- Last gear of a robot car's drive, which also turns and carries the road wheel.
- Heights are from the gearbox's middle plane, along the output axis.
- Driven 4 to 1 by a 9-tooth nylon pinion: module 0.5, 20°, shift +0.35, 11.25 mm away, from 5.05 to 8.0 mm. A wheel below it ends at 5.05 mm.
- Case wall: inner face 8.1 mm, outer end 9.5 mm, bore 5.55 mm.
- Steel axle, 2 mm, knurled over its last 6 mm, ending at 15 mm.
- A free gear on that axle ends at 5.15 mm and needs a thrust face.
- Road wheel socket from 11.2 to 18.5 mm, made for a 5.4 mm shaft with flats 3.6 mm apart.
- Wheel load 4.4 N at 27.15 mm; 0.078 N m at stall; 200 rpm.
- 60,000 a year, greased.

Torque should not have to pass through a press fit, so gear and shaft end are one acetal moulding. Four to one gives 36 teeth, and a shift of −0.35 balances the pinion's.

The toothed wheel lies from 5.55 to 7.8 mm, 0.5 mm above the wheel it passes. A 7.5 mm collar ends at 8.0 mm and takes thrust with 0.1 mm of play. Below, a 4 mm land at 5.25 mm does the same for the free gear.

The journal is 5.4 mm, with 0.15 mm of play in the case. The flats are 8.2 mm long and start at 10.3 mm, just inboard of the socket. That is the weakest plastic section under the overhung wheel, so the 1.96 mm press bore continues to 15 mm and the steel passes right through it. A ring groove 0.9 mm deep thins the wheel between hub and teeth.

The part in CadQuery (millimetres):

```python
"""Output gear."""

import math
import cadquery as cq

BOX_T = 18.6
BOX_WALL = 1.2
BOX_INSIDE = BOX_T / 2 - BOX_WALL
MODULE, PRESSURE_ANGLE, BACKLASH = 0.5, 20, 0.08
ADDENDUM, DEDENDUM = 1.15, 1.4
SECOND_PINION = (15, 0.15, -2.5, 5.15)
OUTPUT_WHEEL = (36, -0.35, 5.55, 7.8)
OUTPUT_RING = (4.2, 6.6, 0.9)
END_PLAY = 0.1
HUB_D = 4
COLLAR_D = 7.5
AXLE_L = 30
PRESS_BORE = 1.96
SOCKET_D = 5.3
SOCKET_FLATS = 3.5
GRIP_PRESS = 0.1
SHAFT_D, SHAFT_FLATS = SOCKET_D + GRIP_PRESS, SOCKET_FLATS + GRIP_PRESS
SHAFT_TIP, SHAFT_FLAT_L, TIP_HOLE = 18.5, 8.2, (1.8, 2.5)


def polar(radius, degrees):
    return radius * math.cos(math.radians(degrees)), radius * math.sin(math.radians(degrees))


def half_tooth(teeth, shift, radius):
    """Half of the angle that an involute tooth fills at that radius, in degrees."""
    alpha = math.radians(PRESSURE_ANGLE)
    here = math.acos(min(MODULE * teeth / 2 * math.cos(alpha) / radius, 1))
    thickness = MODULE * (math.pi / 2 + 2 * shift * math.tan(alpha)) - BACKLASH / 2
    return math.degrees(thickness / (MODULE * teeth) + math.tan(alpha) - alpha - math.tan(here) + here)


def toothed(gear):
    """A spur gear, with a tooth on +x."""
    teeth, shift, low, high = gear
    root, tip = MODULE * (teeth / 2 + shift - DEDENDUM), MODULE * (teeth / 2 + shift + ADDENDUM)
    pitch = 360 / teeth
    blend = root + 0.25 * MODULE
    foot = MODULE * teeth / 2 * math.cos(math.radians(PRESSURE_ANGLE))
    flank = 0.55 * foot + 0.45 * tip
    low_half, mid_half, land = (half_tooth(teeth, shift, r) for r in (foot, flank, tip))

    section = cq.Workplane("XY", origin=(0, 0, low)).moveTo(*polar(blend, -low_half))
    for middle in (k * pitch for k in range(teeth)):
        section = (
            section.lineTo(*polar(foot, middle - low_half))
            .threePointArc(polar(flank, middle - mid_half), polar(tip, middle - land))
            .threePointArc(polar(tip, middle), polar(tip, middle + land))
            .threePointArc(polar(flank, middle + mid_half), polar(foot, middle + low_half))
            .lineTo(*polar(blend, middle + low_half))
            .threePointArc(polar(root, middle + pitch / 2), polar(blend, middle + pitch - low_half))
        )
    return section.close().extrude(high - low)


def lead_in(diameter, z, size=0.25):
    """The chamfer at the mouth of a bore that runs up from z."""
    return cq.Workplane(obj=cq.Solid.makeCone(diameter / 2 + size, diameter / 2, size, pnt=cq.Vector(0, 0, z)))


def cored_ring(inner, outer, depth, z):
    """A ring groove that runs down from the face at z."""
    section = (
        cq.Sketch()
        .polygon([(inner, 0), (outer, 0), (outer - 0.2, -depth), (inner + 0.2, -depth), (inner, 0)])
        .vertices("<Y")
        .fillet(0.4)
    )
    return cq.Workplane("XZ", origin=(0, 0, z)).placeSketch(section).revolve(360, (0, 0), (0, 1))


def shaft_end(start):
    """One end of the output shaft: thrust collar from start, journal, and two flats."""
    collar = BOX_INSIDE - END_PLAY
    base = cq.Workplane("XY", origin=(0, 0, start))
    flats = (
        cq.Workplane("XY", origin=(0, 0, SHAFT_TIP - SHAFT_FLAT_L))
        .pushPoints([(0, side * (SHAFT_FLATS + SHAFT_D) / 2) for side in (1, -1)])
        .rect(SHAFT_D, SHAFT_D)
        .extrude(SHAFT_FLAT_L)
    )
    return (
        base.circle(COLLAR_D / 2)
        .extrude(collar - start)
        .union(base.circle(SHAFT_D / 2).extrude(SHAFT_TIP - start))
        .cut(flats)
        .faces(">Z")
        .edges()
        .chamfer(0.3)
        .faces(">Z")
        .workplane(origin=(0, 0, SHAFT_TIP))
        .hole(TIP_HOLE[0], TIP_HOLE[1])
    )


land = SECOND_PINION[3] + END_PLAY
# thrust land for the second gear
hub = cq.Workplane("XY", origin=(0, 0, land)).circle(HUB_D / 2).extrude(OUTPUT_WHEEL[2] - land)
bore = cq.Workplane("XY", origin=(0, 0, land)).circle(PRESS_BORE / 2).extrude(AXLE_L / 2 - land)

result = (
    toothed(OUTPUT_WHEEL)
    .union(shaft_end(OUTPUT_WHEEL[3]))
    .union(hub)
    .cut(bore)
    .cut(cored_ring(*OUTPUT_RING, OUTPUT_WHEEL[3]))
    .cut(lead_in(PRESS_BORE, land))
)
```
